- Lower half of a pneumatic quarter-turn actuator's housing; it also carries the unit on its bracket. 5,000 a year, at low cost.
- Datum: joint plane z = 0, shaft on z, chamber symmetric about −x.
- A vane 11.1 mm thick sweeps 90°, plus 3° at each end. It needs radius 35, tail radius 10 and depth 9.5 mm. Its lips follow a wall draft of 1.5°.
- Shaft 6.3 mm, in a pressed bush 7.94 × 6.35 long. A thrust washer 9.5 × 0.8 has its face at z = −9.4.
- Upper half: M3×20 screws from below, 6.5 mm entering it, at radius 39.3 (125°, 180°, 235°) and at (10, ±9). Two 2.5×6 dowels at radius 38 (136°, 224°), 1.8 mm proud. On each side the upper half has an air port, which opens into a bay of the chamber near (0, ±14), and a stop screw in a pad of the wall, 28 mm from the axis and square to the vane at the end of its stroke. Both halves have the same chamber outline at the joint, and a film of liquid gasket seals it.
- Flat bracket below: M4, 6 deep, on a 19 mm circle at 0°, 90°, 180° and 270°; M4 at (−5.4, ±28) and (−40.7, ±18.1).
- The shaft ends at z = −32; 12 mm must project.
- Air at 7 bar, splashes.

The half needs a deep sector, bosses and a broad foot, every year 5,000 times. Zinc die casting forms them in one shot, and only faces, seats and holes are machined. The chamber keeps the 1.5° draft that the vane's lips follow.

The arc wall is 2.7 mm thick. At the end of its stroke the vane has π/4 × (35² − 10²) = 880 mm² of swept chamber behind it, and about 180 mm² of bay and tail pocket. At 7 bar the halves then part with about 0.7 × 1060 = 740 N, or 150 N a screw on average, so plain bosses are enough.

The underside lies at z = −18.3, which leaves 13.7 mm of shaft. The screw seats follow from the screw: 20 − 6.5 puts them at z = −13.5. The 3 mm heads then sit 1.8 mm inside the underside, and the bracket lies flat.

The foot is 8 mm thick, which gives its M4 holes two diameters of thread. Solid zinc would be heavy there, so pockets 6.6 mm deep core it from below. They leave 1.5 mm ribs, and 2.2 mm under the chamber.

The model, in build123d:

```python
"""Lower case."""

import math
from functools import cache
from build123d import *

DRAFT = 1.0  # outside faces of the castings
CORE_DRAFT = 2.0  # faces that shrink onto the die
BLEND = 0.5
LEAD_IN = 0.3
DRILL_POINT = 118
REAM_STOCK, REAM_RUNOUT = 0.15, 0.5  # what a reamer takes, and how far its drill goes past it
PITCH = {2.5: 0.45, 3: 0.5, 4: 0.7}
CLEARANCE = {2.5: 2.7, 3: 3.4, 4: 4.5}
TRAVEL = 90
ARC_R = 37.7
SIDE_ANGLE = 35
BOSS_CIRCLE_R, BOSS_ANGLE = 39.3, 55
LOWER_BOSS_R = 3.4
BACK_X, BACK_CORNER_R = 14.2, 5.0
BACK_SCREW_X, BACK_SCREW_EDGE = 10.0, 3.7
DOWEL_CIRCLE_R = 38.0
DOWEL_ANGLE = 44
DOWEL_BOSS_R = 2.6
NECK_R = 10.6
NECK_LOBE_R = 4.0
BOTTOM = -18.3
FOOT_T, FOOT_R, FOOT_X, FOOT_Y, FOOT_CORNER_R = 8.0, 50.5, -45.8, 35.5, 10.0
EAR_X, EAR_Y, EAR_R = -5.4, 28.0, 4.5
WEB_T, WEB_ANGLE = 2.0, 78
FOOT_HOLE_R, FOOT_HOLE_ANGLE = 44.5, 24
POCKET_DEPTH, POCKET_WALL, POCKET_CORNER, POCKET_DRAFT = 6.6, 1.5, 1.0, 2.5
MOUNT_R = 9.5
MOUNT_D = 4
MOUNT_THREAD = 6.0
NECK_CORE_R, NECK_CORE_D, NECK_CORE_DEPTH = 8.1, 2.4, 6.8  # cored between the holes
STOP_ALONG = 25.5
CHAMBER_R, TAIL_R, CHAMBER_HALF = 35.0, 10.0, 9.5
CHAMBER_CORNER, TAIL_CORNER, CHAMBER_DRAFT = 3.0, 1.5, 1.5
OVERTRAVEL = 3.0  # at each end, with the stops backed off, until the vane meets their pads
THROAT, THROAT_END = 6.2, 11.0  # the horns of the tail pocket
BAY_OUT, BAY_ALONG, BAY_CORNER = 11.8, 3.0, 1.0  # the bay behind each horn, into which a port opens
SIDE_WALL, STOP_PAD, STOP_RAMP = 2.8, 6.0, 1.2
CASE_SCREW_D = 3
CASE_SCREW_SEAT = -13.5
CASE_COUNTERBORE = 5.8
DOWEL_D = 2.5
DOWEL_LENGTH = 6
DOWEL_PROUD = 1.8
DOWEL_FIT = 0.02
BUSH_SEAT = 7.9375
BUSH_LENGTH = 6.35
SHAFT_HOLE = 6.6
BUSH_SUNK = 0.1
THRUST_SEAT, THRUST_SUNK = 9.7, 0.7  # inside the track of the lips
VANE_HALF = 3.2
COLLAR_H = 0.8
LIP_PRELOAD = 0.25
EXPANDER_T = 0.07
PLATE_T = 1.5
PLATE_INSET = 3.4


def sin(degrees):
    return math.sin(math.radians(degrees))


def cos(degrees):
    return math.cos(math.radians(degrees))


def tan(degrees):
    return math.tan(math.radians(degrees))


def polar(radius, angle):
    return (radius * cos(angle), radius * sin(angle))


def beside(angle, out, along, side=-1):
    """The point so far along a ray that leaves the axis at this angle to the sector's middle, and so far outside it."""
    return (out * sin(angle) - along * cos(angle), side * (out * cos(angle) + along * sin(angle)))


def facing_down(z):
    return Plane((0, 0, z), x_dir=(1, 0, 0), z_dir=(0, 0, -1))


SIDES = (-1, 1)
SIDE_OUT = BOSS_CIRCLE_R * sin(BOSS_ANGLE - SIDE_ANGLE) + LOWER_BOSS_R
BOSS_ALONG = BOSS_CIRCLE_R * cos(BOSS_ANGLE - SIDE_ANGLE)
FOOT_TOP = BOTTOM + FOOT_T
BACK_SCREW_Y = (SIDE_OUT - BACK_SCREW_EDGE - BACK_SCREW_X * sin(SIDE_ANGLE)) / cos(SIDE_ANGLE)
ARC_SCREWS = [polar(BOSS_CIRCLE_R, 180 + k * BOSS_ANGLE) for k in (-1, 0, 1)]
CASE_SCREWS = ARC_SCREWS + [(BACK_SCREW_X, side * BACK_SCREW_Y) for side in SIDES]
DOWELS = [polar(DOWEL_CIRCLE_R, 180 + side * DOWEL_ANGLE) for side in SIDES]
MOUNT_HOLES = [polar(MOUNT_R, 90 * k) for k in range(4)]
NECK_CORES = [polar(NECK_CORE_R, 90 * k + 45) for k in range(4)]
FOOT_HOLES = [(EAR_X, side * EAR_Y) for side in SIDES] + [polar(FOOT_HOLE_R, 180 + side * FOOT_HOLE_ANGLE) for side in SIDES]
LIP_HALF = CHAMBER_HALF + LIP_PRELOAD
STACK_HALF = VANE_HALF + COLLAR_H + EXPANDER_T + PLATE_T
STOP_SKEW = TRAVEL / 2 - SIDE_ANGLE
STOP_R = STOP_ALONG * cos(STOP_SKEW) + SIDE_OUT * sin(STOP_SKEW)
BUSH_DEPTH = BUSH_LENGTH + BUSH_SUNK


def near(shapes, points):
    """Of these vertices or edges, the one nearest to each point."""
    return [shapes.sort_by_distance(Vector(*p))[0] for p in points]


def level(edges, z):
    """The edges that lie flat at this height."""
    return edges.filter_by(lambda e: all(abs(e.position_at(k).Z - z) < 1e-4 for k in (0, 0.3, 1)))


def corners(sketch):
    """The vertices at which a sketch's outline has a kink."""
    def kinked(v):
        ways = [e.tangent_at(k) for e in sketch.edges() for k in (0, 1) if (e.position_at(k) - Vector(v)).length < 1e-4]
        return abs(ways[0].dot(ways[1])) < 0.999
    return sketch.vertices().filter_by(kinked)


def softened(outline, radius):
    """The outline with its inside corners rounded; with a negative radius, its outside corners."""
    with BuildSketch() as sketch:
        for face in outline.faces():
            add(offset(offset(face, radius, mode=Mode.PRIVATE), -radius, mode=Mode.PRIVATE))
    return sketch.sketch


def seam(part, above):
    """The edges over that height along which the last feature met the part."""
    return part.edges(Select.NEW).filter_by(lambda e: e.center().Z > above + 0.01)


def drafted(outline, start, end, angle=DRAFT, edge=0.0):
    """The outline, lying at height start, extruded to height end and narrowing on the way; its far edge is rounded."""
    way = (0, 0, math.copysign(1, end - start))
    solids = []
    for face in outline.faces():
        with BuildPart() as prism:
            extrude(Pos(0, 0, start) * face, abs(end - start), dir=way)
            draft(prism.faces().filter_by(lambda f: abs(f.normal_at().Z) < 1e-6), Plane((0, 0, start), z_dir=way), angle)
            if edge:
                fillet(level(prism.edges(), end), edge)
        solids += prism.solids()
    return solids


def discs(points, radius):
    with BuildSketch() as sketch:
        with Locations([Location((x, y), math.degrees(math.atan2(-y, -x))) for x, y in points]):
            Circle(radius)
    return sketch.sketch


def turned(*profile, rounds=()):
    """A solid of revolution through points (r, z); rounds: (r, z, radius) of the corners that are rounded."""
    with BuildPart() as solid:
        with BuildSketch(Plane.XZ) as section:
            Polygon(*profile)
            for r, z, radius in rounds:
                fillet(near(section.vertices(), [(r, z)]), radius)
        revolve(axis=Axis.Z)
    return solid.part


def bore(d, depth, then=None, point=False):
    """A hole down from z = 0 with its lead-in. then: (d, depth) of a smaller hole under it. point: it ends in the drill's cone."""
    steps = [(d / 2, -depth)] + ([(then[0] / 2, -depth), (then[0] / 2, -then[1])] if then else [])
    r, z = steps[-1]
    return turned((0, 0), (d / 2 + LEAD_IN, 0), (d / 2, -LEAD_IN), *steps, (0, z - point * r / tan(DRILL_POINT / 2)))


def reamed(d, depth):
    return bore(d, depth, (d - REAM_STOCK, depth + REAM_RUNOUT))


def bush_seat(through):
    """The thrust washer's recess in the chamber's floor at z = 0, with the bush's seat and the shaft hole under it"""
    mouth = BUSH_SEAT / 2 + LEAD_IN + THRUST_SUNK  # one cone leads into both
    with BuildPart() as seat:
        add(turned((0, 0), (mouth, 0), (THRUST_SEAT / 2, THRUST_SEAT / 2 - mouth), (THRUST_SEAT / 2, -THRUST_SUNK), (0, -THRUST_SUNK)))
        with Locations((0, 0, -THRUST_SUNK)):
            add(bore(BUSH_SEAT, BUSH_DEPTH, (SHAFT_HOLE, through)))
    return seat.part


def tap_depth(d, thread):
    """How deep the tap drill goes for this length of thread."""
    return round(thread + 1.5 * PITCH[d] + 0.05, 1)


def tapped(d, thread, point=False):
    return bore(d, thread, (d - PITCH[d], tap_depth(d, thread)), point)


def sector_outline():
    """The case's wall at the joint, without its bosses."""
    back_y = (SIDE_OUT - BACK_X * sin(SIDE_ANGLE)) / cos(SIDE_ANGLE)
    end = BOSS_ALONG - 1
    inside = math.sqrt(ARC_R**2 - end**2)
    with BuildSketch() as sector:
        with BuildLine():
            Polyline(beside(SIDE_ANGLE, inside, end, 1), beside(SIDE_ANGLE, SIDE_OUT, end, 1), (BACK_X, back_y),
                     (BACK_X, -back_y), beside(SIDE_ANGLE, SIDE_OUT, end), beside(SIDE_ANGLE, inside, end))
            ThreePointArc(beside(SIDE_ANGLE, inside, end), (-ARC_R, 0), beside(SIDE_ANGLE, inside, end, 1))
        make_face()
        fillet(sector.vertices().group_by(Axis.X)[-1], BACK_CORNER_R)
    return sector.sketch


def lower_wall_outline():
    """The sector with its screw and dowel bosses; the side walls run into the corner bosses."""
    with BuildSketch() as wall:
        add(sector_outline())
        for side in SIDES:
            with Locations(beside(SIDE_ANGLE, SIDE_OUT - LOWER_BOSS_R / 2, BOSS_ALONG - LOWER_BOSS_R / 2, side)):
                Rectangle(LOWER_BOSS_R, LOWER_BOSS_R, rotation=-side * SIDE_ANGLE)
        add(discs(ARC_SCREWS, LOWER_BOSS_R))
        add(discs(DOWELS, DOWEL_BOSS_R))
    return softened(wall.sketch, 1)


def foot_outline(inset=0.0):
    with BuildSketch() as foot:
        Circle(FOOT_R - inset)
        with Locations((FOOT_X + inset, 0)):
            Rectangle(ARC_SCREWS[0][0] - FOOT_X - inset, 2 * (FOOT_Y - inset), align=(Align.MIN, Align.CENTER), mode=Mode.INTERSECT)
        fillet(near(foot.vertices(), [(-FOOT_Y, side * FOOT_Y) for side in SIDES]), FOOT_CORNER_R - inset)
    return foot.sketch


def neck_outline():
    """The pad round the four mounting holes."""
    with BuildSketch() as neck:
        Circle(NECK_R)
        add(discs(MOUNT_HOLES, NECK_LOBE_R))
        fillet(corners(neck), 2)
    return neck.sketch


def pocket_outline():
    """What is cored out of the underside, between rim, ribs, bosses and mounting pad"""
    with BuildSketch() as pockets:
        add(foot_outline(POCKET_WALL))
        Polygon(*[beside(SIDE_ANGLE, SIDE_OUT - POCKET_WALL, along, side) for along, side in ((0, -1), (0, 1), (BOSS_CIRCLE_R, 1), (BOSS_CIRCLE_R, -1))])
        add(neck_outline(), mode=Mode.SUBTRACT)
        add(discs(CASE_SCREWS, CASE_COUNTERBORE / 2 + POCKET_WALL), mode=Mode.SUBTRACT)
        add(discs(FOOT_HOLES[2:], MOUNT_D / 2 + POCKET_WALL + LEAD_IN), mode=Mode.SUBTRACT)
        with PolarLocations(FOOT_R / 2, 2, 180 - FOOT_HOLE_ANGLE, 4 * FOOT_HOLE_ANGLE):
            Rectangle(FOOT_R, POCKET_WALL, mode=Mode.SUBTRACT)
        Rectangle(2 * FOOT_R, POCKET_WALL, mode=Mode.SUBTRACT)
    return softened(Sketch(pockets.faces().filter_by(lambda f: f.area > POCKET_DEPTH**2)), -POCKET_CORNER)


@cache
def chamber():
    """The upper half of the room that the vane sweeps, with the round pocket for its tail and the ports' bays"""
    lean = CHAMBER_HALF * tan(CHAMBER_DRAFT)
    end, wall, pad = TRAVEL / 2 + OVERTRAVEL, SIDE_OUT - SIDE_WALL, STACK_HALF + (LIP_HALF - PLATE_INSET) * tan(CHAMBER_DRAFT)
    pad_middle, foot = STOP_R + STACK_HALF * sin(OVERTRAVEL), STOP_PAD / 2 + STOP_RAMP
    flank = [(end, THROAT, 0), (end, THROAT, THROAT_END), (SIDE_ANGLE, BAY_OUT, BAY_ALONG), (SIDE_ANGLE, wall, BAY_ALONG),
             (SIDE_ANGLE, wall, STOP_ALONG - foot), (end, pad, pad_middle - STOP_PAD / 2),
             (end, pad, pad_middle + STOP_PAD / 2), (SIDE_ANGLE, wall, STOP_ALONG + foot + STOP_RAMP / 2), (SIDE_ANGLE, wall, FOOT_R)]
    with BuildSketch() as wedge:
        Polygon(*[beside(*p, -1) for p in flank], (-FOOT_R, 0), *[beside(*p, 1) for p in flank[::-1]])
        fillet(near(wedge.vertices(), [beside(*p, side) for p in flank[1:-1] for side in SIDES]), BAY_CORNER)

    def sweep_of(radius, corner):
        return turned((0, 0), (radius, 0), (radius - lean, CHAMBER_HALF), (0, CHAMBER_HALF), rounds=[(radius, CHAMBER_HALF, corner)])

    with BuildPart() as room:
        add(drafted(wedge.sketch, 0, CHAMBER_HALF, CHAMBER_DRAFT))
        chamfer(level(room.edges(), CHAMBER_HALF), LEAD_IN)
        add(sweep_of(CHAMBER_R, CHAMBER_CORNER), mode=Mode.INTERSECT)
        add(sweep_of(TAIL_R, TAIL_CORNER), rotation=(0, 0, 180))
    return room.part


@cache
def lower_case_casting():
    boss, ear, out = Vector(*ARC_SCREWS[2]), Vector(EAR_X, -EAR_Y), Vector(*polar(1, -WEB_ANGLE))
    with BuildSketch() as ears:
        SlotCenterPoint(ear - Vector(*beside(SIDE_ANGLE, EAR_R / 2, 0)), ear, 2 * EAR_R)
        mirror(about=Plane.XZ)
    with BuildSketch() as webs:
        Polygon(boss, boss + out * (LOWER_BOSS_R + 0.1), ear + out * (EAR_R - 0.2), ear - out * EAR_R)
        mirror(about=Plane.XZ)
    with BuildPart() as case:
        add(drafted(lower_wall_outline(), 0, BOTTOM, -DRAFT))
        add(drafted(ears.sketch, BOTTOM, FOOT_TOP, edge=0.6))
        fillet(seam(case, BOTTOM), 0.4)
        add(drafted(foot_outline(), BOTTOM, FOOT_TOP, edge=BLEND))
        fillet(seam(case, BOTTOM), BLEND)
        add(drafted(webs.sketch, BOTTOM, BOTTOM + WEB_T, edge=0.4))
        add(drafted(pocket_outline(), BOTTOM, BOTTOM + POCKET_DEPTH, POCKET_DRAFT, BLEND), mode=Mode.SUBTRACT)
        add(drafted(discs(NECK_CORES, NECK_CORE_D / 2), BOTTOM, BOTTOM + NECK_CORE_DEPTH, CORE_DRAFT, BLEND), mode=Mode.SUBTRACT)
        add(chamber(), rotation=(180, 0, 0), mode=Mode.SUBTRACT)
    return case.part


with BuildPart() as case:
    add(lower_case_casting())
    with Locations((0, 0, -CHAMBER_HALF)):
        add(bush_seat(-BOTTOM), mode=Mode.SUBTRACT)
    with Locations(DOWELS):
        add(reamed(DOWEL_D - DOWEL_FIT, DOWEL_LENGTH - DOWEL_PROUD), mode=Mode.SUBTRACT)
    with Locations(facing_down(BOTTOM)):
        with Locations(CASE_SCREWS):
            Hole(CASE_COUNTERBORE / 2, CASE_SCREW_SEAT - BOTTOM)
            Hole(CLEARANCE[CASE_SCREW_D] / 2)
        with Locations(MOUNT_HOLES):
            add(tapped(MOUNT_D, MOUNT_THREAD), mode=Mode.SUBTRACT)
        with Locations(FOOT_HOLES):  # M4 through
            add(bore(MOUNT_D, FOOT_T + BLEND), mode=Mode.SUBTRACT)

result = case.part
```
